In a pool cleaner, the cuff of a soft rubbery valve is pushed over the end of a water pipe. This part keeps it there and tight.

- Pipe: 25 mm outside. A 25.8 mm bead lies under the cuff, 1.5 to 3 mm from the pipe's end.
- Cuff: 29.6 mm outside once on the pipe, about 35 Shore A. Its seat for this part runs from 4.3 to 9.7 mm from the pipe's end, with a shoulder on the side toward the bead.
- This part can only come from the pipe's far end, over a fixed collar 28.6 mm across, after the cuff is on.
- A sleeve of 31.8 mm bore goes over everything afterwards.
- The valve beats 6 times a second. At 0.4 bar, up to 20 N acts along the pipe.
- An owner must be able to slide it on and off with two thumbs.
- Chlorinated water, 0 to 45 °C.
- 40,000 a year.

The bore has two limits: it must pass a 28.6 mm collar and still squeeze a 29.6 mm cuff. At 29.0 mm it clears the collar by 0.2 mm a side and presses the cuff by 0.3 mm a side.

A full-width grip would be hard to slide by thumb. Only a land about 1.2 mm wide in the middle has the full squeeze, and the bore opens toward both ends. The ring is the same both ways round, so it can't be fitted wrongly.

It is 5 mm wide, to sit in the cuff's seat. The wall is 1.2 mm, which makes the outside 31.4 mm and leaves 0.2 mm a side in the sleeve. To pull off, the cuff would have to drag the pipe's bead through the ring. Its hold at 20 N is to be tested.

PP is stiff beside the cuff and bears chlorine. The ring is moulded, parted round its middle, and gated on an end to keep the outside clean.

The part in FreeCAD (millimetres):

```python
"""Retaining ring. Slides down the inner pipe once the cuff is on, and squeezes it behind the pipe's bead"""

import FreeCAD as App
import Part
from FreeCAD import Vector

SKIN = 2.3
RING_W, RING_T, RING_SQUEEZE, CUFF_STRETCH = 5, 1.2, 0.1, 0.2
INNER_R = 12.5
CUFF_R = INNER_R - CUFF_STRETCH + SKIN
RING_BORE_R = CUFF_R - RING_SQUEEZE


def section(corners):
    """Half a section through the z axis, to revolve."""
    points = [Vector(r, 0, z) for r, z in corners]
    return Part.Face(Part.makePolygon(points + points[:1]))


half, outside = RING_W / 2, RING_BORE_R + RING_T
bore = [(RING_BORE_R + 0.4, half), (RING_BORE_R + 0.3, 1.5), (RING_BORE_R + 0.01, 0.6)]  # a narrow land, which two thumbs can slide
upper = [(outside - 0.03, half), *bore]
lower = [(r, -z) for r, z in reversed(upper)]
ring = section([(outside, 0), *upper, (RING_BORE_R, 0), *lower]).revolve(Vector(0, 0, 0), Vector(0, 0, 1), 360)

rims = [e for e in ring.Edges if isinstance(e.Curve, Part.Circle) and abs(e.Curve.Radius - (outside - 0.03)) < 1e-4]
ring = ring.makeFillet(0.2, rims)

result = ring
Part.show(result)
```
